The visible top of a robotic lawn mower, over a sealed lid. Coordinates: x forward from the rear axle, y from the middle, z from the ground.

- The lid's roof peaks at z = 250 near x = 50 and falls to 228 at x = -70 and 206 at x = 330. It drops 5 mm more at 160 mm from the middle.
- The lid reaches from x = -87 to 357. It is 286 mm wide at the rear and 178 mm at its waist near x = 245.
- Six flat seats, 8.5 mm across, are sunk in the lid, each with a 3.3 mm hole open from below and, round it, a recess 5.4 mm across and 0.8 mm deep for a 3.2 x 1 mm O-ring: (-15, ±95) at z = 237, (105, ±88) at 240, (300, ±82) at 206.
- A keypad housing, 150 x 98 mm at its foot with 15 mm corners, stands up through the cover. Its foot is centred at x = 194, z = 222; it leans 2.6° forward and narrows upward by 1.5° a side.
- Ahead of x = 340, stay above z = 193, where the front axle rocks.
- Years of sun and rain, and a hand leaning on it.
- It is what the buyer sees first. 10,000 a year.

Sun and looks decide the material: ASA keeps its gloss outdoors without paint. It is injection moulded with a 3 mm wall. The surface follows the lid's crown 6.4 mm higher, which leaves 3.4 mm of air under the skin, so a leaning hand bows the cover onto the lid before it bends far.

The rim is only 6 mm deep. That stiffens the edge and lets the mould part along the rim's foot, with no slides. The outline overhangs the lid by 7 to 9 mm at the tail and about 19 mm at the nose, so water drips clear there.

No screw shows. Six bosses of 6.4 mm reach down into the lid's seats and take 2.9 mm tapping screws from below, in holes 9.5 mm deep, or 10.3 mm in the two rear bosses, which are longer. Their flat ends squeeze the O-rings from 1 to 0.8 mm, which keeps rain out of the lid. With plain roots the bosses would leave sink marks in the gloss above them: at the root their wall is 2.2 mm, 73% of the skin, where a polished face allows about half. So the holes run on about 0.6 mm into the skin, and a groove 1.5 mm wide and 0.8 mm deep runs round each root. That leaves 2.2 mm of skin over the groove and 2.3 to 2.4 mm over the holes, so that no spot is thicker than the skin, even where the boss's wall meets it. The opening leaves from 1.3 mm, beside the front of the keypad housing, to 2.7 mm behind it, and the top edges are rounded to 1.8 mm. The gate can sit under the rear lip, away from the polished face. From there the melt parts round the keypad opening and joins ahead of it, so a weld line will show in the gloss between the opening and the nose, unless the mould's polished side is heated above about 110 °C while it fills.

The model, in CadQuery:

```python
"""Top cover."""

import math
import cadquery as cq

SKIN = 3
DRAFT = 1
SMALL_BOSS_D = 6.4
SMALL_PILOT = 2.3
COVER_PLAN = ((-103, 0, 300), (-71, 147, 8), (105, 143, 14), (161, 101, 14), (258, 88, 12), (268, 132, 9), (332, 123, 18), (349, 65, 16), (370, 41, 16), (378, 0, 120))
POD_PLAN = ((-74, 48, 14), (74, 48, 14))
CROWN = ((-110, 213), (-70, 234), (-30, 248), (10, 255), (50, 256.5), (90, 254.5), (130, 251), (170, 246), (210, 239), (250, 230.5), (290, 221.5), (330, 212.5), (370, 203.5), (410, 194))
CAMBER = 5  # fall of the crown 160 from the middle
COVER_H = 6
COVER_SCREWS = ((-15, 95), (105, 88), (300, 82))
POD_X = 194


def tan(degrees):
    return math.tan(math.radians(degrees))


def pairs(*places):
    """Each place and its twin on the right side."""
    return [(x, side * y) for x, y in places for side in (1, -1)]


def whole(half):
    return (*half, *((x, -y, r) for x, y, r in reversed(half) if y))


def outline(plan, inset=0.0, z=0.0):
    """A clockwise plan with its corners rounded, moved inward by inset."""
    corners, ends, edges = [cq.Vector(x, y, z) for x, y, _ in plan], [], []
    for k, corner in enumerate(corners):
        a = (corner - corners[k - 1]).normalized()
        b = (corners[(k + 1) % len(plan)] - corner).normalized()
        middle, convex = cq.Vector(a.y + b.y, -a.x - b.x, 0), 1 if a.cross(b).z < 0 else -1
        corner = corner + middle * (inset / (1 + a.dot(b)))
        r, turn = max(plan[k][2] - convex * inset, 0.6), math.acos(a.dot(b)) / 2
        ends.append((
            corner - a * (r * math.tan(turn)),
            corner + middle.normalized() * (convex * r * (1 / math.cos(turn) - 1)),
            corner + b * (r * math.tan(turn)),
        ))
    for k, (start, middle, end) in enumerate(ends):
        edges.append(cq.Edge.makeThreePointArc(start, middle, end))
        edges.append(cq.Edge.makeLine(end, ends[(k + 1) % len(plan)][0]))
    return cq.Wire.assembleEdges(edges)


def drafted(plan, z0, z1, inset=0.0, draft=DRAFT):
    """A prism that narrows from z0 to z1."""
    sections = [outline(plan, inset, z0), outline(plan, inset + abs(z1 - z0) * tan(draft), z1)]
    return cq.Workplane(obj=cq.Solid.makeLoft(sections, True))


def turned(*profile):
    """A solid of revolution about z through (radius, height)."""
    return cq.Workplane("XZ").polyline(profile).close().revolve(360, (0, 0, 0), (0, 1, 0))


def peg(d, z0, z1, at=(0, 0), draft=0.6):
    """A round boss or core pin, d across at z0, that narrows toward z1."""
    return turned((0, z0), (d / 2, z0), (d / 2 - abs(z1 - z0) * tan(draft), z1), (0, z1)).translate((*at, 0))


def boss(d, tip, root, at=(0, 0), draft=0.6):
    """A boss that is d across at its tip and grows toward its root."""
    return peg(d, tip, root, at, -draft)


def bore(d, mouth, end, at=(0, 0), lead=0.4, draft=0.0):
    """A hole with a lead-in at its mouth."""
    way = math.copysign(lead, end - mouth)
    return turned(
        (0, mouth - way),
        (d / 2 + 2 * lead, mouth - way),
        (d / 2, mouth + way),
        (d / 2 - abs(end - mouth) * tan(draft), end),
        (0, end),
    ).translate((*at, 0))


def screw_hole(d, mouth, end, at=(0, 0)):
    """The cored hole of a tapping screw, d across half-way down the thread."""
    return bore(d + 0.1, mouth, end, at, draft=0.55)


def crown_z(x, y):
    (x0, z0), (x1, z1) = next(pair for pair in zip(CROWN, CROWN[1:]) if pair[1][0] >= x)
    return z0 + (z1 - z0) * (x - x0) / (x1 - x0) - CAMBER * (y / 160) ** 2


COVER_SEATS = [(x, y, round(crown_z(x, y) - 12)) for x, y in pairs(*COVER_SCREWS)]


def crown(drop=0.0):
    """All that lies under the top cover's surface."""
    sections = []
    for x, z in CROWN:
        left, right = cq.Vector(x, 160, z - drop - CAMBER), cq.Vector(x, -160, z - drop - CAMBER)
        feet = [right, cq.Vector(x, -160, 150), cq.Vector(x, 160, 150), left]
        arc = cq.Edge.makeThreePointArc(left, cq.Vector(x, 0, z - drop), right)
        sections.append(cq.Wire.assembleEdges([arc, *(cq.Edge.makeLine(a, b) for a, b in zip(feet, feet[1:]))]))
    return cq.Workplane(obj=cq.Solid.makeLoft(sections))


def cover_skin(inset=0.0):
    return drafted(whole(COVER_PLAN), 180, 270, inset - 0.7).intersect(crown(inset))


def make_cover():
    pod = drafted([(x + POD_X + 0.6, y, r) for x, y, r in whole(POD_PLAN)], 270, 205, -2.7)
    cover = cover_skin().cut(pod)
    cover = cover.faces("%BSPLINE").sort(lambda face: face.Area()).last().edges().fillet(1.8)
    cover = cover.cut(cover_skin(SKIN)).cut(crown(COVER_H))

    groove_top, boss_top = crown(SKIN - 0.8), crown(SKIN / 2)
    for x, y, z in COVER_SEATS:
        # the boss leaves a groove of this, against sink marks
        cover = cover.cut(peg(SMALL_BOSS_D + 3.4, z, z + 16, (x, y)).intersect(groove_top))
        cover = cover.union(boss(SMALL_BOSS_D, z, z + 16, (x, y)).intersect(boss_top))
        # on into the skin; the rear bosses are longer
        cover = cover.cut(screw_hole(SMALL_PILOT, z, z + (10.3 if x < 0 else 9.5), (x, y)))
    return cover


result = make_cover()
```
